- Spacer that hangs a motor's mounting plate under a machine bed. Four stand round the motor, at ±64 and ±40 mm from its shaft.
- From the bed's underside to the plate's upper face: 54.6 mm.
- An M6 screw passes up through plate and spacer into the bed, tightened to about 8 kN.
- The plate's holes are 8.5 mm, so that it can be shifted to tighten a toothed belt before the screws are pulled up.
- The belt runs on a pulley of 15.9 mm pitch radius. The motor's peak torque of 3.8 N m makes a pull of 240 N.
- The shaft must stand square to the bed.
- Indoors, dry. Yearly need: 120.

The spacer is squeezed by its screw and keeps the plate parallel to the bed. What matters is therefore its length and its square ends: 54.6 mm, the same on all four.

It is turned from 6061 bar, 14.3 mm in diameter, faced and drilled from both ends. The 6.6 mm bore is the normal clearance for M6. Both outer edges have a 0.5 mm chamfer and both edges of the bore one of 0.3 mm. Left sharp, any of them could keep a burr from turning or drilling that tilts the plate.

The diameter follows from the plate's large hole. Between 8.5 mm and the 13.3 mm end face, 82 mm² remain, and 8,000 N / 82 mm² = 98 MPa, which the alloy bears.

Four screws at 8 kN, with friction of 0.15, hold 4.8 kN sideways against a belt pull of 240 N. The spacers need no shoulders or dowels.

The model, in build123d:

```python
"""Hanger."""

from build123d import *

CLEARANCE = {3: 3.4, 4: 4.5, 5: 5.5, 6: 6.6, 8: 9, 10: 11, 12: 13.5}  # ISO 273 medium


def turned(profile, mode=Mode.ADD):
    """A profile of (diameter, z) revolved about z."""
    with BuildSketch(Plane.XZ) as sketch:
        with BuildLine():
            Polyline(*[(d / 2, z) for d, z in profile], close=True)
        make_face()
    revolve(sketch.sketch.faces(), axis=Axis.Z, mode=mode)


BED_T = 25.4
LIFT_PLATE_Z = -88
LIFT_PLATE_T = 8
HANGER_D = 14.3
HANGER_L = -BED_T - LIFT_PLATE_Z - LIFT_PLATE_T

with BuildPart() as hanger:
    turned([(CLEARANCE[6] + 0.6, 0), (HANGER_D - 1, 0), (HANGER_D, 0.5), (HANGER_D, HANGER_L - 0.5), (HANGER_D - 1, HANGER_L), (CLEARANCE[6] + 0.6, HANGER_L),
            (CLEARANCE[6], HANGER_L - 0.3), (CLEARANCE[6], 0.3)])  # the bore's edges are broken too

result = hanger.part
```
